We need a short countershaft between motor and belt in a plotter's carriage drive, 20,000 a year.

It stands upright in two flanged ball bearings with a 5 mm bore, seated in a bent bracket. With z = 0 at the bracket's lower outer face, the flanges' outer faces are at z = -1 and z = 47. The bracket's bend scatters by a few tenths, and the shaft must still turn freely. E-clips for a 4 mm groove, 0.7 mm thick, hold it in.

Two pulleys with 5 mm bores sit between the bearings. Each has two M3 set screws round its hub, at z = 18 in one pulley and z = 25.5 in the other; one screw of each is on the same side.

Worst torque is 0.27 N m, from one pulley to the other. Allow side pulls of 60 N at z = 10 and, square to it, 40 N at z = 33.5. Pulleys and bearings slip on from the ends at assembly.

Everything on this shaft is round apart from two flats, so it is turned from 11SMnPb30 bar, with the flats milled. It measures 4.98 mm, which slips through bearings and pulleys by hand, and 54.3 mm long. Both ends have 0.4 mm chamfers.

The E-clip grooves are 4 mm in diameter and 0.8 mm wide. Their inner faces are 48.3 mm apart, against 48 mm over the flanges. The 0.3 mm takes up the scatter of the bracket.

Under one set screw of each pulley lies a flat 6 mm long and 0.49 mm deep. These screws then drive on a face, and their burrs cannot jam the pulleys when they are taken off. The second screws would bite into the round, where a burr jams in the 0.02 mm of play, so they are left out. One is enough: tightened to 0.6 N m it presses with about 1000 N, and friction alone then holds some 0.67 N m against 0.27 N m.

The grooves lie outside the bearings and carry no torque. The highest stress is at the end of the lower flat: about 400 N mm on 10.6 mm³, or 38 MPa. Torque adds some 15 MPa of shear. Plain bar is enough, without hardening.

The part in build123d (millimetres):

```python
"""X shaft. The bracket's lower outer face, z = 0 in the brief, is at z = 107 here."""

from build123d import *

PLATE_T = 2
CHANNEL_T = 1.5
PULLEY_MID = 11.5
IDLER_STAND = 6.5
X_SHAFT_D = 5
SHAFT_FLAT = 0.5
MOTOR_17 = dict(side=42.3, length=40, pitch=31, deep=4.5, shaft=24)  # NEMA 17
CHANNEL_Z = (107, 164)
X_BELT_Z = CHANNEL_Z[0] + CHANNEL_T + PLATE_T + IDLER_STAND
X_BRACKET_Z = (107, 153)
AXES = {"X": ((1, 0, 0), (0, 1, 0), (0, 0, 1)), "Y": ((0, 1, 0), (1, 0, 0), (0, 0, 1)), "Z": ((0, 0, 1), (1, 0, 0), (0, 1, 0))}
CUT = Mode.SUBTRACT


def spot(axis, at, u, v):
    """A point on a plane square to an axis. u, v are y, z across X; x, z across Y; x, y across Z."""
    n, a, b = map(Vector, AXES[axis])
    return n * at + a * u + b * v


def rect(u0, u1, v0, v1, r=0):
    return [(u0, v0, r), (u1, v0, r), (u1, v1, r), (u0, v1, r)]


def around(u, v, wide, high, r=0):
    return rect(u - wide / 2, u + wide / 2, v - high / 2, v + high / 2, r)


def prism(axis, start, end, corners, draft=0):
    """An outline (u, v, corner radius) at start, extruded to end; with draft it narrows on the way."""
    plane = Plane(spot(axis, start, 0, 0), x_dir=AXES[axis][1], z_dir=Vector(AXES[axis][0]) * (end - start))
    points = [(plane.to_local_coords(spot(axis, start, *c[:2])), sum(c[2:])) for c in corners]
    if sum(p.cross(q).Z for (p, _), (q, _) in zip(points, points[1:] + points[:1])) < 0:
        points.reverse()
    face = Face(Wire.make_polygon([p for p, _ in points]))
    for point, r in points:
        if r:
            face = face.fillet_2d(r, [face.vertices().sort_by_distance(point)[0]])
    way = Vector(0, 0, abs(end - start))
    return plane * (Solid.extrude_taper(face, way, draft) if draft else Solid.extrude(face, way))


def pad(axis, start, end, *outlines, draft=0, mode=Mode.ADD):
    add([prism(axis, start, end, o, draft) for o in outlines], mode=mode)


def pocket(axis, start, end, *outlines, draft=0):
    pad(axis, start, end, *outlines, draft=draft, mode=CUT)


def turned(profile, mode=Mode.ADD):
    """A half section (r, z), revolved about z."""
    with BuildSketch(Plane.XZ) as half:
        Polygon(*profile, align=None)
    revolve(half.sketch, Axis.Z, mode=mode)


X_END_PLAY = 0.3  # for the scatter of the bent bracket
X_GROOVE_Z = (X_BRACKET_Z[0] - 1 - X_END_PLAY, X_BRACKET_Z[1] + 1)
X_SHAFT_Z = (X_GROOVE_Z[0] - 3, X_GROOVE_Z[1] + 3)
X_HUBS = (X_BELT_Z + PULLEY_MID - 3.5, X_BRACKET_Z[1] - MOTOR_17["shaft"] + 3.5)
X_CLIP = dict(groove=4, outside=9, t=0.7)
FLAT_L, SHAFT_PLAY, SHAFT_CHAMFER = 6, 0.02, 0.4
d = X_SHAFT_D
ends = X_SHAFT_Z
grooves = X_GROOVE_Z
clip = X_CLIP
flats = X_HUBS

r, c, width = (d - SHAFT_PLAY) / 2, SHAFT_CHAMFER, clip["t"] + 0.1
with BuildPart() as bar:
    turned([(0, ends[0]), (r - c, ends[0]), (r, ends[0] + c), (r, ends[1] - c), (r - c, ends[1]), (0, ends[1])])
    for z in (grooves[0] - width, grooves[1]):
        turned([p[:2] for p in rect(clip["groove"] / 2, d, z, z + width)], CUT)
    pocket("X", d / 2 - SHAFT_FLAT, d, *[around(0, z, d, FLAT_L) for z in flats])

result = bar.part
```
